Six swinging arms, 60° apart, each carry a husking blade, and this piece joins arm to blade; 240 a year. Measure outward from the blade's inner face, which is 50 mm from the common axis when the arms are gathered. The blade's 5 mm flange lies flat under the piece from 13 to 46 mm, with 6.6 mm holes at 21 and 33 mm. Two 6 mm arm plates stand on top, 22 mm apart, from 7.5 to 32.5 mm. The husk pushes the blade's tip, 52 mm below the piece, inward with up to 2.14 kN. Blades are changed in the field.

The tip load pries the flange off about its inner contact line: 2,143 N × 52 mm = 111 N m. With the screws 8 and 20 mm from that line, the outer one pulls about 4.8 kN, so the block needs real thread depth.

I use 15 mm S355 plate, laser-cut to 40 × 50 mm with two M6 threads right through. An M6 × 16 screw gets 11 mm of thread after the flange.

The 50 mm width leaves 8 mm outside each arm plate, and the 40 mm length leaves 7.5 mm at each end, so a 6 mm weld fillet can run along the outside and round both ends. Neighbouring blocks still clear each other by about 8 mm when gathered.

The threads are tapped after welding, clear of distortion and spatter, and the arm is then zinc plated.

CAD program (build123d, mm):

```python
"""Blade block.

The origin is the middle of the underside, 20 mm outward from the blade's inner face; x points outward, z up to the arm plates.
BLOCK_R and BLADE_SCREW_R are distances from the common axis, with the arms gathered.
"""

from build123d import *

BLOCK_R = (50, 90)
BLOCK_W = 50
BLOCK_T = 15
BLADE_SCREW_R = (71, 83)
BLOCK_MID = sum(BLOCK_R) / 2
w = BLOCK_R[1] - BLOCK_R[0]
h = BLOCK_W
t = BLOCK_T
radius = 2
holes = [(r - BLOCK_MID, 0, 6) for r in BLADE_SCREW_R]

with BuildPart() as part:
    with BuildSketch():
        RectangleRounded(w, h, radius) if radius else Rectangle(w, h)
        for x, y, d in holes:
            with Locations((x, y)):
                Circle(d / 2, mode=Mode.SUBTRACT)
    extrude(amount=t)

result = part.part
```
